A laptop deck slides fore and aft over a robot's frame, and a bought index plunger has to lock it from below. The plunger has an M8 thread 15 mm long, with a shoulder and a pull knob under it; its 5 mm pin rises 5 mm past the thread's end and must stand in a hole of the 2 mm deck. Design the piece that holds it on a frame post. Measured from the post's inner face and the deck's underside, the hole's axis is 35 mm in, on the post's centreline. The post is 20 mm wide, has a slot for M4 nuts and starts 30 mm down; a rail flush with it fills 10 to 30 mm, and above that a drawer slide overhangs the face by 3.5 mm. A battery cage begins 2 mm beside the post. In a collision the deck may push the pin with 100 N along its travel. Six a year.

The plunger hangs 35 mm off the post, right under the deck, so the piece becomes an angle: a 7 mm leg down the post and a 14 mm arm toward the hole. It is milled from 6061 in side view, 20 mm wide like the post, which keeps it clear of the battery cage.

The arm's top lies 3 mm under the deck. The plunger's thread then ends 2 mm below the deck, and its pin reaches 1 mm through it; drawn down, the pin is 2 mm clear. The M8 thread uses the arm's full 14 mm.

The outer corner is cut on a slant, because a square one would run into the overhanging slide. The slant passes the slide's rounded edge by about 1 mm.

Two M4 screws hold the leg, 22 mm apart and both below the rail, where the post's slot is. 100 N at 35 mm is 3.5 N m; prying over the block's edge, 10 mm from the screws, that pulls 350 N on the pair. The pin also stands 55 mm above their middle, which puts up to 300 N sideways on the upper one. A 6.5 mm radius fills the inner corner.

The part in CadQuery (millimetres):

```python
"""Latch block. x = 0 lies on the post's inner face, y = 0 on the latch's shoulder."""

import cadquery as cq

CLEAR = {2.5: 2.9, 3: 3.4, 4: 4.5, 5: 5.5}  # ISO 273 medium
PROFILE = 20
POST_X = 153
LATCH_X, LATCH_Z, LATCH_SCREW_Z = 108, 240, (192, 214)  # on the right rear post
LATCH_THREAD = 8
LATCH_LEG, LATCH_ARM, LATCH_MARGIN = 7, 14, 8
CAGE_X1 = POST_X - PROFILE / 2

reach, low = LATCH_X - CAGE_X1, LATCH_SCREW_Z[0] - LATCH_MARGIN - LATCH_Z
tip, nook = reach - LATCH_MARGIN, (-LATCH_LEG, 0)
side = [(0, low), (0, 0), (-LATCH_MARGIN, LATCH_ARM), (tip, LATCH_ARM), (tip, 0), nook, (-LATCH_LEG, low)]  # the slant clears the slide
block = (
    cq.Workplane("XY")
    .polyline(side)
    .close()
    .extrude(PROFILE / 2, both=True)
    .edges(cq.selectors.NearestToPointSelector((*nook, 0)))
    .fillet(6.5)
)
thread = cq.Workplane("XZ").center(reach, 0).circle(LATCH_THREAD / 2).extrude(-LATCH_ARM)
screws = (
    cq.Workplane("YZ")
    .pushPoints([(z - LATCH_Z, 0) for z in LATCH_SCREW_Z])
    .circle(CLEAR[4] / 2)
    .extrude(-LATCH_LEG)
)

result = block.cut(thread).cut(screws)
```
